This is the middle section of a small servo's body, 12.9 mm between joint faces, standing in a 41×20.5 mm chassis opening; 5,000 are needed a year. With z from the lower face and x from the middle, both covers have round-ended pockets of 38.5×17.4, four M2 screws pass on 35.8×15.6, and a 16×12 motor that gives off 5.3 W of heat faces up at x=−7.9, z=9, with a 3.97×1 pilot, M1.6 threads at y=±5.5 and a 3.48 pinion up to z=12.4. A 4.02×1.8 bush at x=0.5 ends at z=11.2 under a 14.4 wheel; a 1.5 pin at x=−8.5 starts at z=13.4, inside a cup gear of 7.4 bore that rests on a 0.2 shim at z=15.75; a 6 mm bearing bore at x=11 rests at z=12.4 under up to 470 N; below it a 9 mm square sensor seats at z=7, with a 3.97×7 bush and M1.6 screws at y=±6.2; a board with 1.6 holes at (−0.3, ±6.6) seats at z=−0.9, and a lead grommet with a neck of 6×2.8, to be squeezed by 0.4 each way, leaves the +x end at z=1.2.

Motor, sensor, gear pins and lower bearing all hang on one deck, so the part is milled from 6061-T6, which also leads the motor's heat to the outside, and then anodised. The deck is 2 mm thick over the motor and 4 mm over the sensor, whose screws need thread.

The rear pin stands almost above the motor shaft. A hood 6.8 across bridges the motor pinion and holds the pin's foot. It leaves 0.3 mm inside the cup gear, and is cut back so that the 14.4 wheel drops past it. A post at x=11 carries the bearing on a 5.99 journal and is bored for the sensor's bush.

Pin seats and post are cut in one clamping, because they set the gears' centre distances. Spigots of 38.44×17.34, 0.9 high, centre both covers with 0.03 mm of play a side. Two 1.5 mm pegs locate the board. Beside the 16.1 motor bore, 1.65 mm of wall remains under the outer grooves.

The model, in CadQuery:

```python
"""Middle case. Levels count from the underside of the bottom cover, 5.2 below the lower joint face."""

from math import sqrt
import cadquery as cq

LENGTH, WIDTH = 40.5, 20
LOWER_JOINT_Z = 5.2
UPPER_JOINT_Z = 18.1
LEAD_END_R = 3
MOTOR_END_BEVEL = 1.8
EDGE_BREAK = 0.15
GROOVES, GROOVE_PITCH, GROOVE_W, GROOVE_DEPTH = 4, 2.9, 1.1, 0.3
OUTPUT_X = 11
GROOVE_LEVELS = [(LOWER_JOINT_Z + UPPER_JOINT_Z - GROOVE_W) / 2 + (k - (GROOVES - 1) / 2) * GROOVE_PITCH for k in range(GROOVES)]
SCREW_PITCH = (35.8, 15.6)
SCREW_HOLE_D = 2.1
CHAMBER_L, CHAMBER_W, SPIGOT_H, SPIGOT_PLAY, RIM_T = 38.5, 17.4, 0.9, 0.03, 0.8
LEAD_IN = 0.2
SHIFT, PINION_ADDENDUM = 0.5, 0.8


class Gear:
    def __init__(self, module, teeth, shift, addendum):
        self.module = module
        self.teeth = teeth
        self.shift = shift
        self.addendum = addendum

    @property
    def pitch_d(self):
        return self.module * self.teeth

    @property
    def tip_d(self):
        return self.pitch_d + 2 * self.module * (self.addendum + self.shift)


def stage(module, small, large):
    return Gear(module, small, SHIFT, PINION_ADDENDUM), Gear(module, large, -SHIFT, 1)


def centres(pinion, wheel):
    return (pinion.pitch_d + wheel.pitch_d) / 2


MOTOR_PINION, WHEEL_1 = stage(0.3, 9, 47)
PINION_2, WHEEL_3 = stage(0.4, 10, 35)
PINION_3, OUTPUT_GEAR = stage(0.5, 11, 31)
CENTRE_X = OUTPUT_X - centres(PINION_3, OUTPUT_GEAR)
REAR_X = CENTRE_X - centres(PINION_2, WHEEL_3)
MOTOR_X = CENTRE_X - centres(MOTOR_PINION, WHEEL_1)
OUTPUT_W = 3.6
GAP, THRUST, END_PLAY, TIP_ROOM = 0.15, 0.2, 0.1, 0.2  # the output and the compound gears float by END_PLAY
SHIM_T = 0.2
PRESS = 0.02
BEARING_FIT = 0.01
DECK_Z = 16.2
WHEEL_1_Z = DECK_Z + THRUST
OUTPUT_Z = UPPER_JOINT_Z + SPIGOT_H + GAP
WHEEL_3_Z = OUTPUT_Z + OUTPUT_W + END_PLAY + GAP
CUP_ROOF_T = 1.4
HOOD_D = 6.8
CUP_TOP_Z = WHEEL_3_Z - GAP - END_PLAY
PINION_2_Z = CUP_TOP_Z - CUP_ROOF_T - THRUST
HOOD_Z = PINION_2_Z - SHIM_T
CENTRE_PIN_L = 12.8
REAR_PIN_D = 1.5
REAR_PIN_L = 8.8
REAR_SEAT_D = REAR_PIN_D - PRESS
BUSH_SEAT_D = 4
DECK_BUSH_L = 1.8
DECK_BUSH_Z = WHEEL_1_Z - DECK_BUSH_L
REAR_PIN_Z = DECK_BUSH_Z + CENTRE_PIN_L - REAR_PIN_L
BEARING_BORE = 6
BEARING_W = 2.5
JOURNAL_D = BEARING_BORE - BEARING_FIT
HUB_Z = 17.6
POST_D = 6.8
RING_RELIEF = 0.1
POST_Z = HUB_Z + BEARING_W - RING_RELIEF
MOTOR_PILOT_D = 4
MOTOR_Z = 14.2
MOTOR_BORE_D = 16.1
MOTOR_SCREW_PITCH = 11
MOTOR_SEAT_Z = 15.5
PINION_ROOM_Z = 18
SMALL_SCREW_D = 1.6
SMALL_HOLE_D = 1.8
SMALL_SINK_D = 3.5
POT_Z = 12.2
POT_SCREW_PITCH = 12.4
POT_BUSH_D = 4
BAY_X, BAY_R = (1.1, 17.6), 2.1
PEG_D, PEG_L, PEG_LEAD_IN, PEGS = 1.5, 1.3, 0.3, [(-0.3, 6.6 * k) for k in (-1, 1)]
LEAD_Z = 6.4
NOTCH_W = 5.6
NOTCH_H = 2 * (LEAD_Z - LOWER_JOINT_Z)


def level(z, x=0):
    return cq.Workplane("XY", origin=(x, 0, z))


def rim_at(part, z, radius):
    """The round edges of that radius at that height."""
    return part.edges("%CIRCLE").filter(lambda e: abs(e.Center().z - z) < 1e-4 and abs(e.radius() - radius) < 1e-4)


def case_block(z, height, inset=0.0):
    """Plan of the middle case and the cover: round at the lead's end, bevelled at the motor's."""
    return (
        level(z)
        .rect(LENGTH - 2 * inset, WIDTH - 2 * inset)
        .extrude(height)
        .edges("|Z and <X")
        .chamfer(MOTOR_END_BEVEL - inset * (2 - sqrt(2)))
        .edges("|Z and >X")
        .fillet(LEAD_END_R - inset)
    )


def chamber(z, height, grow=0.0):
    return level(z).slot2D(CHAMBER_L + 2 * grow, CHAMBER_W + 2 * grow).extrude(height)


def bay(z, height):
    span = level(z, (BAY_X[0] + BAY_X[1]) / 2).rect(BAY_X[1] - BAY_X[0], WIDTH).extrude(height)
    return chamber(z, height, -RIM_T).intersect(span).edges("|Z and (<X or >X)").fillet(BAY_R)


def beside_wheel_1(x, d, height):
    """A boss on the deck, cut back so that wheel 1 drops past it."""
    wheel_room = level(DECK_Z, CENTRE_X).circle(WHEEL_1.tip_d / 2 + TIP_ROOM).extrude(height)
    return level(DECK_Z, x).circle(d / 2).extrude(height).cut(wheel_room)


bottom, top = LOWER_JOINT_Z - SPIGOT_H, UPPER_JOINT_Z + SPIGOT_H
case = chamber(bottom, top - bottom, -SPIGOT_PLAY).faces("|Z").edges().chamfer(LEAD_IN)
case = case.union(case_block(LOWER_JOINT_Z, UPPER_JOINT_Z - LOWER_JOINT_Z))
for z in GROOVE_LEVELS:
    groove = level(z).rect(2 * LENGTH, 2 * WIDTH).extrude(GROOVE_W).cut(case_block(z, GROOVE_W, GROOVE_DEPTH))
    case = case.cut(groove)

# Gear deck, with the post for the lower bearing and the hood for the rear pin
case = (
    case.cut(chamber(DECK_Z, top - DECK_Z, -RIM_T))
    .union(beside_wheel_1(REAR_X, HOOD_D, HOOD_Z - DECK_Z))
    .union(beside_wheel_1(OUTPUT_X, POST_D, HUB_Z - DECK_Z))
    .union(level(HUB_Z, OUTPUT_X).circle(JOURNAL_D / 2).extrude(POST_Z - HUB_Z))
    .cut(level(DECK_BUSH_Z, CENTRE_X).circle(BUSH_SEAT_D / 2).extrude(DECK_BUSH_L))
)
case = rim_at(case, POST_Z, JOURNAL_D / 2).chamfer(LEAD_IN)
case = rim_at(case, DECK_Z, BUSH_SEAT_D / 2).chamfer(EDGE_BREAK)
case = case.cut(level(REAR_PIN_Z, REAR_X).circle(REAR_SEAT_D / 2).extrude(HOOD_Z - REAR_PIN_Z))
case = rim_at(case, HOOD_Z, REAR_SEAT_D / 2).chamfer(EDGE_BREAK)

# Motor bore; the pilot's bore runs on under the hood and opens toward wheel 1
case = (
    case.cut(level(bottom, MOTOR_X).circle(MOTOR_BORE_D / 2).extrude(MOTOR_Z - bottom))
    .cut(level(bottom, MOTOR_X).circle(MOTOR_PILOT_D / 2).extrude(PINION_ROOM_Z - bottom))
    .copyWorkplane(level(DECK_Z, MOTOR_X))
    .rarray(1, MOTOR_SCREW_PITCH, 1, 2)
    .cboreHole(SMALL_HOLE_D, SMALL_SINK_D, DECK_Z - MOTOR_SEAT_Z, DECK_Z - bottom)
)

# Electronics bay, pegs for the board, the potentiometer's bore and threads, and the grommet's notch
case = (
    case.cut(bay(bottom, POT_Z - bottom))
    .union(level(bottom).pushPoints(PEGS).circle(PEG_D / 2).extrude(-PEG_L))
    .faces("<Z")
    .edges()
    .chamfer(PEG_LEAD_IN)
)
notch_l = LENGTH / 2 - OUTPUT_X
case = (
    case.cut(level(POT_Z, OUTPUT_X).circle(POT_BUSH_D / 2).extrude(POST_Z - POT_Z))
    .cut(level(POT_Z, OUTPUT_X).rarray(1, POT_SCREW_PITCH, 1, 2).circle(SMALL_SCREW_D / 2).extrude(DECK_Z - POT_Z))
    .cut(level(bottom, OUTPUT_X + notch_l / 2).rect(notch_l, NOTCH_W).extrude(SPIGOT_H + NOTCH_H))
    .cut(level(LOWER_JOINT_Z).rarray(*SCREW_PITCH, 2, 2).circle(SCREW_HOLE_D / 2).extrude(UPPER_JOINT_Z - LOWER_JOINT_Z))
)

result = case
```
